A camera ball tilts between the two cheeks of a turret. On each side a housing holds the bearing, and outboard of it a motor's stator or an encoder.

Datum: the ball's centre, y outboard along the tilt axis.
- The nylon cheek lies from y = 38.5 to 43 mm, with a bore of 38.2 mm and holes for three 2.2 mm tapping screws on a 45 mm circle.
- A 6801 bearing (12 x 21 x 5 mm) has its inboard face at y = 32.5. Its outer ring must slide. A ring 1.5 mm thick goes behind it.
- The stator or encoder is 35 mm across and fills up to y = 41.5 to 48.5. The rotor runs inside the stator with a gap of 0.3 mm.
- Room: within 53.5 mm of the ball's centre. Inboard, a 44 mm recess in the ball, with screw heads up to y = 31.4.
- Landing load: 27 N radial.
- 120 a year.

The 0.3 mm gap decides it: bearing and stator must share one axis, and a printed seat would not hold that. I turn the housing from 6061-T6, with spigot and bearing seat in one chucking and the stator's seat in a second.

The spigot is 38 mm across, for the cheek's bore of 38.2 mm. It runs in from outboard and starts at y = 32.5 mm, 1.1 mm clear of the screw heads. A flange of 51 x 2 mm lies on the cheek's outer face, with three 2.4 mm holes.

The bearing's seat is 21.01 mm, so the outer ring slides. It is deep enough for the bearing and the 1.5 mm ring, and ends at a shoulder with an 18 mm bore. Outboard of it the stator's seat is 35.1 mm, with 0.05 mm a side for adhesive. That leaves a wall of 1.45 mm, which keeps the outer corner 52.1 mm from the centre. One shape serves motor and encoder, so both sides use the same piece.

CAD program (CadQuery, mm):

```python
"""Tilt housing. Seats for a 6801 bearing and for the 35 mm stator or encoder.
Here z is the datum's y: outboard along the tilt axis, from the ball's centre."""

import math
import cadquery as cq

CHEEK_Y = (38.5, 43)
BEARING_6801 = (12, 21, 5, 14.9)
TILT_MOTOR = (35, 20, 11, 7)
TILT_BEARING_Y = 32.5
TILT_MOTOR_Y = 41.5
TILT_HOUSING_D, TILT_FLANGE, TILT_PCD = 38, (51, 2), 45
TILT_SHIM = (20.8, 18.4, 1.5)  # behind each outer ring: a spacer on the motor's side, a wave spring on the other


def sin(degrees):
    return math.sin(math.radians(degrees))


def cos(degrees):
    return math.cos(math.radians(degrees))


def polar(diameter, angles):
    return [(diameter / 2 * cos(a), diameter / 2 * sin(a)) for a in angles]


HOUSING_SCREWS = polar(TILT_PCD, (60, 180, 300))
TILT_END = TILT_MOTOR_Y + TILT_MOTOR[3]
TILT_SEAT_D = BEARING_6801[1] + 0.01
TILT_SHIM_Y = TILT_BEARING_Y + BEARING_6801[2]
TILT_HOUSING_OUT = [(TILT_HOUSING_D / 2 - 0.5, TILT_BEARING_Y), (TILT_HOUSING_D / 2, TILT_BEARING_Y + 0.5), (TILT_HOUSING_D / 2, CHEEK_Y[1]), (TILT_FLANGE[0] / 2, CHEEK_Y[1]),
                    (TILT_FLANGE[0] / 2, CHEEK_Y[1] + TILT_FLANGE[1]), (TILT_HOUSING_D / 2, CHEEK_Y[1] + TILT_FLANGE[1]), (TILT_HOUSING_D / 2, TILT_END)]
TILT_HOUSING_IN = [(TILT_MOTOR[0] / 2 + 0.35, TILT_END), (TILT_MOTOR[0] / 2 + 0.05, TILT_END - 0.3), (TILT_MOTOR[0] / 2 + 0.05, TILT_MOTOR_Y), (16, TILT_MOTOR_Y), (16, TILT_MOTOR_Y - 1),
                   (9, TILT_MOTOR_Y - 1), (9, TILT_SHIM_Y + TILT_SHIM[2]), (TILT_SEAT_D / 2, TILT_SHIM_Y + TILT_SHIM[2]),
                   (TILT_SEAT_D / 2, TILT_BEARING_Y + 0.3), (BEARING_6801[1] / 2 + 0.3, TILT_BEARING_Y)]

housing = cq.Workplane("XZ").polyline(TILT_HOUSING_OUT + TILT_HOUSING_IN).close().revolve(360, (0, 0), (0, 1))
screws = cq.Workplane("XY", origin=(0, 0, CHEEK_Y[1])).pushPoints(HOUSING_SCREWS).circle(2.4 / 2).extrude(TILT_END - CHEEK_Y[1])

result = housing.cut(screws)
```
